Lid and load platform of a six-wheel rover. It closes the body, covers the wheels and carries payload, computer and controls. Datum: middle of its top face, z up.

- Body: side walls with outer faces at y ±63, tops at z -2, as far as x ±91. M3 threads for 45-degree end slopes at x ±104.5, y ±50, z -14.3.
- Tyres: 80.4 in diameter, axles at x 0 and ±85.5, z -43.3, from y ±66 to ±108.5. Trailing leads are to be kept off them, above all off the middle pair and the hubs.
- Two rails at y ±43, M3 at x -60, 0 and 60; end caps with two 2.2 mm screws each at x ±76, y ±36.5 and ±49.5.
- Circuit board hung 8 below, M2.5 at 98 x 70 about x -18. Its six sockets, in a row at x -68 from y -21 to 21, must be reached from above.
- Aerial socket, 6.35 thread, at x -50.5, y 9.
- On the tail: a 25 x 8 display with two M2 threads 34 apart, a 12 mm button, an 8 mm charging socket.
- Loads: 40 N on the rails; a hand's 100 N at y 111.
- Overall width 260 at most. 2,000 a year.

The hand on the edge settles the sheet. It acts 48 mm outside the body's wall: 100 N × 48.2 mm = 4.8 N m. With only 60 mm of length at work, 2 mm sheet sees 120 MPa, and 5052-H32 yields near 190. Laser and brake make it without a die.

The top covers the middle wheels, ends over the corner axles, and turns down at y 115.2 into skirts that end at z -49.2. These cover most of the tyres' outer faces down to just below the axles, with 4.7 mm to spare, and stiffen the long edges. Above the tyres only 1.1 mm is left; a hard lean may touch them.

Nose and tail bend down at 45 degrees, 26.8 mm long, and take the four screws. The tail doubles as the control panel.

A 20 x 56 mm hatch opens over the board's sockets. Rails and board are held by clinch nuts and standoffs in 4.2 mm holes, so each is screwed from its own side, with no loose nuts.

The part in FreeCAD (millimetres):

```python
"""Deck. The lid of the hull: sloping nose and tail, and a skirt over each row of wheels."""

import math
import FreeCAD as App
import Part
from FreeCAD import Vector

PLATE = 2
CLEAR = {2: 2.4, 2.5: 2.9, 3: 3.4, 4: 4.5}
CLINCH_HOLE = 4.2  # for self-clinching nuts and standoffs, M2.5 and M3
SMA_HOLE = 6.5
DECK_X = 93
HULL_Y, NOSE_X, SKIRT_Y = 63, 111, 115.2
TAB_Y = 50
TAB_HOLE = 7.5
GLACIS_L, PANEL_AT, PANEL_Y, DISPLAY_SCREWS = 26.8, 16, 30, 34
SKIRT = [(-84.5, -4), (-107, -26), (-107, -42.5), (-100.3, -49.2), (86.5, -49.2), (107.3, -28.5), (107.3, -11), (101.8, -5.4), (85, -5.4), (83.5, -4)]
GILL_TOP, GILL_H, GILL_LEAN = -18.5, 3.8, 3.3
GILLS = [(-20.4, 2.1), (-14.7, 2.5), (-9.2, 3.2), (-3.3, 4), (3.7, 5.2), (11.7, 6)]  # start, width
LONG_GILL = [(20.6, -22.3), (44.3, -22.3), (48, -26.2), (69.5, -26.2), (76.3, GILL_TOP), (23.9, GILL_TOP)]
STUB_X = -50.5
HATCH_X, HATCH = -68, (20, 56, 4)  # the opening over the circuit board's six sockets
RAIL_L = 144
CAP_GAP = 0.6
RAIL_Y = 43
RAIL_SCREWS = (-60, 0, 60)
CAP_SCREW_X = 3.4
CAP_SCREW_Y = 6.5
DRIVER_HOLES = (98, 70)
DRIVER_X = -18
PORT_Y = {"power": -42, "screen": -26, "head": -8, "depth": 9, "network": 26}
STUB_Y = PORT_Y["depth"]  # the aerial stands behind this port of the computer, and so leaves the others free
UP = Vector(0, 0, 1)
SIDES = (-1, 1)


def corners(size, centre=(0, 0)):
    return [(centre[0] + i * size[0] / 2, centre[1] + j * size[1] / 2) for i in SIDES for j in SIDES]


def both_edges(half):
    """A closed outline from its half on the +y side of the sketch."""
    return [*half, *((x, -y) for x, y in reversed(half) if y)]


def setback(angle, t):
    """From the outside corner of two flanges to where their bend begins."""
    return 2 * t * math.tan(math.radians(angle) / 2)


def prism(points, direction):
    return Part.Face(Part.makePolygon([*points, points[0]])).extrude(direction)


def fold(plane, edge, span, angle, t):
    """Sheet metal feature: a bend over a span of x, and the plane of the next flange. A flange lies from z = 0 to t of its plane and is bent along y = edge, toward +z if the angle is positive."""
    axis_z = 2 * t if angle > 0 else -t
    axis = Vector(0, edge, axis_z)
    x0, x1 = span
    points = [Vector(x, edge, z) for x, z in ((x0, 0), (x0, t), (x1, t), (x1, 0), (x0, 0))]
    section = Part.Face(Part.makePolygon(points))
    bend = section.revolve(axis, Vector(math.copysign(1, angle), 0, 0), abs(angle))
    turn = App.Placement(axis, App.Rotation(Vector(1, 0, 0), angle))
    flange = plane * turn * App.Placement(Vector(0, 0, -axis_z), App.Rotation())
    return bend.transformed(plane.toMatrix()), flange


def bore(places, d, z0, z1):
    """Feature: holes along z."""
    return [Part.makeCylinder(d / 2, z1 - z0, Vector(x, y, z0)) for x, y in places]


def rounded_window(length, width, radius, centre, z0):
    x, y = centre
    box = Part.makeBox(length, width, PLATE, Vector(x - length / 2, y - width / 2, z0))
    return box.makeFillet(radius, [e for e in box.Edges if e.BoundBox.ZLength > PLATE / 2])


CAP_X = RAIL_L / 2 + CAP_GAP
CAP_HOLES = [(end * (CAP_X + CAP_SCREW_X), side * RAIL_Y + k * CAP_SCREW_Y) for end in SIDES for side in SIDES for k in SIDES]
RAIL_HOLES = [(x, side * RAIL_Y) for x in RAIL_SCREWS for side in SIDES]
DRIVER_POSTS = corners(DRIVER_HOLES, (DRIVER_X, 0))
DECK_FLAT = DECK_X - setback(45, PLATE)
DECK_SCREW_AT = (NOSE_X - DECK_X) * math.sqrt(2) + PLATE - 2 * setback(45, PLATE) - TAB_HOLE

top_y, rear, front = SKIRT_Y - setback(90, PLATE), SKIRT[0][0], SKIRT[-1][0]
outline = both_edges([(DECK_FLAT, HULL_Y), (front, HULL_Y + 8), (front, top_y), (rear, top_y), (rear, HULL_Y + 8), (-DECK_FLAT, HULL_Y)])
deck = prism([Vector(x, y, -PLATE) for x, y in outline], UP * PLATE)

inward = Vector(0, -PLATE, 0)
skirt = prism([Vector(x, SKIRT_Y, z) for x, z in SKIRT], inward)
skirt = skirt.makeFillet(2, [e for e in skirt.Edges if e.BoundBox.YLength > PLATE / 2 and e.CenterOfMass.z < -10])
gills = [LONG_GILL]
for x, w in GILLS:
    gills.append([(x, GILL_TOP - GILL_H), (x + w, GILL_TOP - GILL_H), (x + w + GILL_LEAN, GILL_TOP), (x + GILL_LEAN, GILL_TOP)])
skirt = skirt.cut([prism([Vector(x, SKIRT_Y, z) for x, z in gill], inward) for gill in gills])
parts = [skirt, skirt.mirror(Vector(0, 0, 0), Vector(0, 1, 0))]
for side in SIDES:
    toward_side = App.Placement(Vector(0, 0, -PLATE), App.Rotation(UP, 90 - 90 * side))
    bend, _ = fold(toward_side, top_y, sorted((side * rear, side * front)), -90, PLATE)
    parts.append(bend)

for end in SIDES:
    toward_end = App.Placement(Vector(0, 0, -PLATE), App.Rotation(UP, -90 * end))
    bend, flange = fold(toward_end, DECK_FLAT, (-HULL_Y, HULL_Y), -45, PLATE)
    glacis = Part.makeBox(2 * HULL_Y, GLACIS_L, PLATE, Vector(-HULL_Y, 0, 0))
    glacis = glacis.makeFillet(2, [e for e in glacis.Edges if e.BoundBox.ZLength > PLATE / 2 and e.CenterOfMass.y > GLACIS_L / 2])
    openings = bore([(side * TAB_Y, DECK_SCREW_AT) for side in SIDES], CLEAR[3], 0, PLATE)
    if end == -1:  # display, power button and charging socket
        openings.append(rounded_window(25, 8, 1, (0, PANEL_AT), 0))
        openings += bore([(side * DISPLAY_SCREWS / 2, PANEL_AT) for side in SIDES], CLEAR[2], 0, PLATE)
        for y, d in ((-PANEL_Y, 12.2), (PANEL_Y, 8.2)):
            openings += bore([(y, PANEL_AT)], d, 0, PLATE)
    parts += [bend, glacis.cut(openings).transformed(flange.toMatrix())]

deck = deck.multiFuse(parts).removeSplitter()
holes = bore([*RAIL_HOLES, *DRIVER_POSTS], CLINCH_HOLE, -PLATE, 0)
holes += bore(CAP_HOLES, CLEAR[2], -PLATE, 0)
holes += bore([(STUB_X, STUB_Y)], SMA_HOLE, -PLATE, 0)
holes.append(rounded_window(*HATCH, (HATCH_X, 0), -PLATE))

result = deck.cut(holes)
Part.show(result)
```
